Above the spinning disc of a drone's granule spreader sits a guard that also carries the disc's motor. Depths count down from the chute's end face, and positions are across and forward from the disc's axis. The chute opens 110 mm wide, from 54 to 122 mm forward, and offers four bosses for 4.2 mm tapping screws at (±61, 70) and (±61, 104), reaching 66 mm out. The motor stands above, 88 mm across, with a 19 mm shaft and three M4 threads on a 52 mm circle. The disc, 300 mm across, has vanes between 16 and 41 mm down. The motor weighs 1.2 kg and gives up to 16 N m; the disc reaches 1,100 rpm, or 18 turns a second, which must not excite the guard. Granules, dust and water hit it all day. Yearly need: 20,000.

Only the chute's four screws hold the guard, so motor and disc hang about 87 mm behind them on a thin plate. A flat 2.5 mm plate would nod there. Two curved ribs on top, 2 mm thick and 16 mm high, therefore run from beside the chute's bosses back along the motor, about 2 mm clear of it. I estimate the first resonance at 27 Hz, above the disc's 18 Hz; that needs a test.

The guard is moulded in PA6-GF30, 350 mm across. It is flat out to 134 mm radius and then slopes down to a rim 22 mm deep, which overhangs the disc by 25 mm all round. The vanes pass 13.5 mm below the flat and about 8 mm below the slope. Twelve short ribs stiffen the slope. Window, screw holes and shaft hole all draw straight, so the mould needs no slides.

The part in FreeCAD (millimetres):

```python
"""Disc guard."""

import math
import FreeCAD as App
import Part
from FreeCAD import Vector


def polar(r, degrees):
    return r * math.cos(math.radians(degrees)), r * math.sin(math.radians(degrees))


def slope(degrees):
    return math.tan(math.radians(degrees))


BOTH = (1, -1)
O = Vector(0, 0, 0)
Z = Vector(0, 0, 1)
DRAFT = 1
CLEAR = {3: 3.4, 4: 4.5, 5: 5.5, 6: 6.6, 8: 9}
DRIVE_SCREWS = [polar(26, a) for a in (90, 210, 330)]
CHUTE = (55, 60, 128)
CHUTE_R = 10
CHUTE_SCREWS = [(s * 61, y) for s in BOTH for y in (78, 112)]
DISC_Y = 182
GUARD_D = 350


def rect(x0, x1, y0, y1, z, r=0):
    """A rectangular wire at height z, with corners of radius r."""
    if not r:
        return Part.makePolygon([Vector(x, y, z) for x, y in ((x0, y0), (x1, y0), (x1, y1), (x0, y1), (x0, y0))])
    m = r * (1 - math.sqrt(0.5))
    curves = [
        Part.LineSegment(Vector(x0 + r, y0, z), Vector(x1 - r, y0, z)),
        Part.Arc(Vector(x1 - r, y0, z), Vector(x1 - m, y0 + m, z), Vector(x1, y0 + r, z)),
        Part.LineSegment(Vector(x1, y0 + r, z), Vector(x1, y1 - r, z)),
        Part.Arc(Vector(x1, y1 - r, z), Vector(x1 - m, y1 - m, z), Vector(x1 - r, y1, z)),
        Part.LineSegment(Vector(x1 - r, y1, z), Vector(x0 + r, y1, z)),
        Part.Arc(Vector(x0 + r, y1, z), Vector(x0 + m, y1 - m, z), Vector(x0, y1 - r, z)),
        Part.LineSegment(Vector(x0, y1 - r, z), Vector(x0, y0 + r, z)),
        Part.Arc(Vector(x0, y0 + r, z), Vector(x0 + m, y0 + m, z), Vector(x0 + r, y0, z)),
    ]
    return Part.Wire([c.toShape() for c in curves])


def prism(x0, x1, y0, y1, z0, z1, r=0):
    """A rectangular block from z0 to z1; it narrows toward z1 by the draft."""
    d = abs(z1 - z0) * slope(DRAFT)
    end = rect(x0 + d, x1 - d, y0 + d, y1 - d, z1, r - d if r else 0)
    return Part.makeLoft([rect(x0, x1, y0, y1, z0, r), end], True, True)


def revolved(corners, start=0, angle=360):
    """Revolves a profile of (r, z) about the z axis."""
    points = [Vector(r, 0, z) for r, z in corners]
    face = Part.Face(Part.makePolygon(points + points[:1]))
    return face.rotated(O, Z, start).revolve(O, Z, angle)


def holes(d, z0, z1, at):
    """Round holes of diameter d at z0 that widen toward z1 by the draft."""
    high = z1 - z0
    return [Part.makeCone(d / 2, d / 2 + high * slope(DRAFT), high, Vector(x, y, z0)) for x, y in at]


DISC_GEAR_SHAFT = 19
GUARD_WALL, GUARD_FLAT = 2.5, 134
GUARD_RIB, GUARD_RIB_T, GUARD_RIB_HIGH = [(68, 112), (68, 66), (34, -35)], 2, 16  # two ribs carry the motor back to the chute's screws


def arc_slot(half, z):
    """The outline of a guard rib at height z, half its thickness to each side."""
    points = [Vector(x, y, z) for x, y in GUARD_RIB]
    centre = Part.Circle(*points).Center
    out = [(p - centre).normalize() * half for p in points]
    a, b, c = [p + u for p, u in zip(points, out)]
    d, e, f = [p - u for p, u in zip(points, out)]
    first = points[0] - Vector(out[0].y, -out[0].x, 0)
    last = points[2] + Vector(out[2].y, -out[2].x, 0)
    arcs = [Part.Arc(a, b, c), Part.Arc(c, last, f), Part.Arc(f, e, d), Part.Arc(d, first, a)]
    return Part.Wire([arc.toShape() for arc in arcs])


def guard_rib():
    half = GUARD_RIB_T / 2
    return Part.makeLoft([arc_slot(half, 0), arc_slot(half - GUARD_RIB_HIGH * slope(0.6), -GUARD_RIB_HIGH)], True, True)


def make_disc_guard():
    """About the disc's axis; z points down from the guard's top."""
    r, bore, (half, y0, y1) = GUARD_D / 2, DISC_GEAR_SHAFT / 2 + 2, CHUTE
    guard = revolved([(bore, 0), (GUARD_FLAT, 0), (r, 17), (r + 0.1, 22), (r - 2.4, 22), (r - 2.5, 18.8), (GUARD_FLAT - 0.4, GUARD_WALL), (bore + 0.1, GUARD_WALL)])
    rib = guard_rib()
    guard = guard.fuse([rib, rib.mirror(O, Vector(1, 0, 0))]).removeSplitter()

    # the feet of the two ribs; the guard's own circles are centred on the axis
    feet = [e for e in guard.Edges if abs(e.CenterOfMass.z) < 1e-3 and e.CenterOfMass.Length > 1]
    guard = guard.makeFillet(GUARD_WALL / 4, feet)

    rib = prism(GUARD_FLAT - 2, r - 3, -1.1, 1.1, 19, 0).common(
        revolved([(GUARD_FLAT - 2, 0), (GUARD_FLAT + 5, 0), (r - 3, 13.8), (r - 3, 17), (GUARD_FLAT - 2, 1)], -5, 10)
    )
    guard = guard.fuse([rib.rotated(O, Z, a) for a in range(0, 360, 30)]).removeSplitter()

    cuts = [prism(-half, half, DISC_Y - y1, DISC_Y - y0, GUARD_WALL, 0, CHUTE_R)]
    cuts += holes(CLEAR[4], 0, GUARD_WALL, [*DRIVE_SCREWS, *((x, DISC_Y - y) for x, y in CHUTE_SCREWS)])
    cuts += holes(3, 8, 20, [polar(r - 12, a) for a in range(5, 360, 10)])
    return guard.cut(cuts).removeSplitter()


result = make_disc_guard()
Part.show(result)
```
